Design the disc that carries the blades of a centrifugal fan wheel and bolts to the motor's rotor. 2,000 a year; our presses stop at 300 mm.

The rotor has a collar 188 mm across (h8), 4 mm high, and six M8 threads on a 210 mm circle, the first at 0°. The closed motor's rear flange, 184 mm across, must pass through the middle, with the cable gland that stands out of its side to 107 mm from the axis. Eight aluminium blades, 2.5 mm thick, stand on the disc between radius 160 and 250 mm and are welded to it. Nothing may turn beyond 560 mm diameter.

At 1,380 rpm each blade pulls outward on the disc with about 450 N. Starting torque is 17 N m. The air is clean, with some damp. Balancing adds a 16 mm washer on a 3.2 mm rivet, here at radius 242 mm and 117°.

A flat disc too large for the presses is a job for the laser. I use 5052-H32 sheet, which welds well to the aluminium blades and can stay bare in clean, damp air. At 2.5 mm it matches the blades, so the weld heats both alike.

The opening is 188.2 mm. It centres on the collar with 0.2 mm of play and lets the 184 mm flange through. Across the gland the motor measures 107 + 92 = 199 mm, so the wheel can't go on straight: it is tilted about 12°, hooked over the gland and swung onto the collar. Six 9 mm holes clear the M8 bolts, so the collar alone sets the position. Starting torque loads each bolt with only 17/0.105/6 = 27 N, which friction under the heads carries.

The rim is 508 mm across, 4 mm beyond the blade tips and well inside 560 mm. Spinning stresses the disc by only about 3 MPa at the opening and the blades' pull adds some 2 MPa, so strength does not set the thickness. The 3.3 mm rivet hole is drilled at balancing, where the washer still lies wholly on the disc.

The model, in build123d:

```python
"""Back plate."""

from math import cos, radians, sin
from build123d import *

PLATE_D = 508
PLATE_T = 2.5
PLATE_PLAY = 0.2
COLLAR_D = 188  # centres the wheel, whose opening passes over the closed motor
BOLTS = 6
BOLT_CIRCLE = 210
BOLT_HOLE = 9
WEIGHT_R = 242
WEIGHT_ANGLE = 117
RIVET_HOLE = 3.3
UP = (Align.CENTER, Align.CENTER, Align.MIN)


def polar(radius, angle, z=0):
    return Vector(radius * cos(radians(angle)), radius * sin(radians(angle)), z)


with BuildPart() as plate:
    Cylinder(PLATE_D / 2, PLATE_T, align=UP)
    Hole((COLLAR_D + PLATE_PLAY) / 2)
    with PolarLocations(BOLT_CIRCLE / 2, BOLTS):
        Hole(BOLT_HOLE / 2)
    with Locations(polar(WEIGHT_R, WEIGHT_ANGLE)):
        Hole(RIVET_HOLE / 2)

result = plate.part
```
